A cross tube of 9.98 mm diameter turns in a ball bearing and carries a belt pulley beside it; this part keeps the pulley's hub 4.2 mm from the bearing's face and so helps to locate the tube endways. The bearing's inner ring is 11.8 mm across, and its fixed outer ring begins at 12.0 mm in the same plane. The part turns with the tube and takes up to 3 N endways, the weight of the tube and its load when the blimp lies on its side; 12 are needed a year.

The spacer must press on the inner ring and never touch the outer one, which starts only 0.1 mm further out. A plain ring of convenient thickness would rub. So the end at the bearing is a shoulder, 11.6 mm across and 0.6 mm long, and the body behind it is 12.4 mm, skimmed from 12.7 mm bar.

The length of 4.2 mm sets the pulley's place, so I turn it from aluminium 6061, which holds that length better than a print. The 10 mm bore slides on the tube with 0.02 mm of play. A 0.3 mm chamfer in the bore at the shoulder keeps a burr from lifting the spacer off the ring. The 3 N spread over that face, about 17 mm², gives 0.2 MPa.

CAD program (build123d, mm):

```python
"""Pulley spacer."""

from build123d import *

FRAME_Y = 31
FRAME_T = 6
FRAME_OUT = FRAME_Y + FRAME_T
BEARING_BORE = 10
BEARING_FLANGE_T = 0.8
BEARING_OUT = FRAME_OUT + BEARING_FLANGE_T
SHOULDER_D = 11.6
SHOULDER_L = 0.6
SPACER_D = 12.4
PULLEY_HUB_L = 7
PULLEY_Y = 49
SPACER_L = PULLEY_Y - PULLEY_HUB_L - BEARING_OUT


def turned(*points):
    """A half section (radius, z), for revolving about z."""
    return Face(Wire.make_polygon([(r, 0, z) for r, z in points]))


def sleeve_section(d, length):
    """A ring whose shoulder, at z = 0, bears on a bearing's inner ring."""
    r = BEARING_BORE / 2
    return [(r + 0.3, 0), (SHOULDER_D / 2, 0), (SHOULDER_D / 2, SHOULDER_L), (d / 2, SHOULDER_L), (d / 2, length), (r, length), (r, 0.3)]


with BuildPart() as spacer:
    revolve(turned(*sleeve_section(SPACER_D, SPACER_L)), Axis.Z)

result = spacer.part
```
